An upright laminate strip, 12 mm thick, lifts panels off a machine table. Under each end an air cylinder pushes with 480 N, and this part joins its rod to the strip. The rod is vertical, with its axis 12 mm from the strip's face; it ends in a shoulder and an M10 x 1.25 thread 19 mm long. Two M6 x 20 screws come through the strip, 34 mm above the shoulder and 17 mm to either side of the rod's axis. The part must stay below the strip's upper edge, which is 58 mm above the shoulder. Wood dust is everywhere, and 960 are needed a year.

The part has two threaded connections at right angles, so a small solid block does the job. I mill it from 6061-T6 as a disc of 62 mm diameter and 24 mm thickness, with a flat cut 26 mm below its centre.

The rod's shoulder seats on that flat. At 24 mm thick, the M10 x 1.25 hole lies in the middle, 12 mm from the strip, with equal metal on both sides. It is 23 mm deep, so the 19 mm thread doesn't bottom before the shoulder seats.

The M6 holes lie 8 mm above the disc's centre. The screws reach 8 mm into the disc and pass well clear of the rod's hole. The top comes 57 mm above the shoulder, 1 mm under the strip's edge. The panel's load comes down on the middle of the strip's edge, 18 mm from the rod's axis, so the offset push makes 480 x 0.018 = 8.6 N m. Even if the two screws had to hold all of it, 34 mm above the flat, they would pull with 8.6 / 0.034 = 250 N between them, which they and the face against the strip carry easily.

The model, in FreeCAD:

```python
"""Lifter disc, drawn lying down: z = 0 is the face against the strip, y points up in the machine, and the origin is the disc's centre, 26 above the rod's shoulder."""

import FreeCAD as App
import Part
from FreeCAD import Vector

PITCH = {6: 1}

THREAD, ROD_END = 10, 19  # ISO 21287, ordered with its rod 13 longer
LIFTER = (76, 88)  # the lifter's room across x in the machine
LIFT_X = 100
LIFT_DISC, DISC_FLAT = (62, 24), 26
SCREW_D, SCREW_LENGTH = 6, 20
SCREW_POINTS = [(x, 8, LIFTER[0] - LIFTER[1]) for x in (-17, 17)]


def bore(point, inward, d, depth):
    """A hole's room from its seat inward."""
    return Part.makeCylinder(d / 2, depth, Vector(*point), Vector(*inward))


def tap(point, inward, d, length):
    """Tapped hole for a screw, three pitches deeper than its tip."""
    return bore(point, inward, d, length + 3 * PITCH[d])


def make_lifter_disc():
    radius, thickness = LIFT_DISC[0] / 2, LIFT_DISC[1]
    disc = Part.makeCylinder(radius, thickness)
    flat = Part.makeBox(LIFT_DISC[0], 20, thickness + 2, Vector(-radius, -DISC_FLAT - 20, -1))
    holes = [bore((0, -DISC_FLAT, LIFT_X - LIFTER[1]), (0, 1, 0), THREAD, ROD_END + 4)]
    holes += [tap(point, (0, 0, 1), SCREW_D, SCREW_LENGTH) for point in SCREW_POINTS]
    disc = disc.cut(flat)
    for hole in holes:
        disc = disc.cut(hole)
    return disc.removeSplitter()


result = make_lifter_disc()
Part.show(result)
```
